The moving end of a cable carrier is to be held above a robot's sliding deck, directly over the deck's left rail.

Datum: the rail's centreline, the deck's top, and the middle of the sole of the carrier's end bracket. Inward is toward the deck's middle.

- Bracket: 27 mm wide, centred over the rail. Its sole is 16 mm long and 48 mm above the deck, with two M4 bolts 6 mm either side of the centreline. The carrier's middle is 8 mm above the sole.
- The deck is 2 mm sheet. Below it the rail fills 12.5 mm either side of the centreline, so nuts fit only further in.
- Free deck: up to 80 mm inward, 20 mm forward and 20 mm rearward.
- Load: carrier and leads weigh about 0.5 kg. Allow for a 50 N tug from a hand or a caught stone.
- Dust and sand. One a year.

The bracket sits over the rail, but nuts don't fit there, so the piece is a Z: a head over the rail, an upright beside it, and a foot further in.

The foot's two M4 bolts are 31.5 and 43.5 mm from the rail's centreline, well clear of the rail. The foot is 10 mm thick. The head is 7 mm thick and reaches under the bracket's whole sole, with room beneath for its nuts.

The upright is 12 mm thick and the whole piece 24 mm long. A 50 N sideways tug on the carrier at its bracket, 8 mm above the head, bends the upright where it meets the foot with 50 × 46 = 2,300 N·mm on 24 × 12² / 6 = 576 mm³. That is 4.0 MPa, very little for PA12, so the thick section mainly keeps the carrier steady.

A single piece with no tooling is sintered in one go, with its holes. The outline's corners are rounded to 1.5 mm.

CAD program (build123d, mm):

```python
"""Deck riser. x = 0 is the deck's middle, and the left rail's centreline is at x = -150; y = 0 is the middle of the bracket's sole, and z = 0 the deck's top."""

from build123d import *

LEFT, RIGHT = -1, 1
SIDES = (LEFT, RIGHT)
CLEAR = {2: 2.4, 3: 3.4, 4: 4.5, 5: 5.5, 6: 6.6, 8: 9.0}  # ISO 273 medium
RAIL_X = 150
CARRIER_X = -RAIL_X  # over the left rail
CARRIER_W = 27
CARRIER_BOLT = 6
DECK_RISER_H = 48
RISER_L = 24
RISER_WEB = 12
RISER_FOOT = 10
RISER_HEAD = 7


def outline(points, radius=0):
    """A polygon, its corners rounded."""
    with BuildSketch() as sketch:
        Polygon(*points, align=None)
        if radius:
            fillet(sketch.vertices(), radius)
    return sketch.sketch


RISER_BACK = CARRIER_X + CARRIER_W / 2
RISER_HEAD_X, RISER_FOOT_X = ([x + way * CARRIER_BOLT for way in SIDES] for x in (CARRIER_X, RISER_BACK + RISER_WEB + 2 * CARRIER_BOLT))
height = DECK_RISER_H

left, front, toe = CARRIER_X - CARRIER_W / 2, RISER_BACK + RISER_WEB, RISER_FOOT_X[1] + CARRIER_BOLT
corners = [(RISER_BACK, 0), (toe, 0), (toe, RISER_FOOT), (front, RISER_FOOT), (front, height), (left, height), (left, height - RISER_HEAD), (RISER_BACK, height - RISER_HEAD)]
with BuildPart() as piece:
    extrude(Plane.XZ * outline(corners, 1.5), RISER_L / 2, both=True)
    with Locations(*[(x, 0) for x in RISER_HEAD_X + RISER_FOOT_X]):
        Hole(CLEAR[4] / 2)

result = piece.part
```
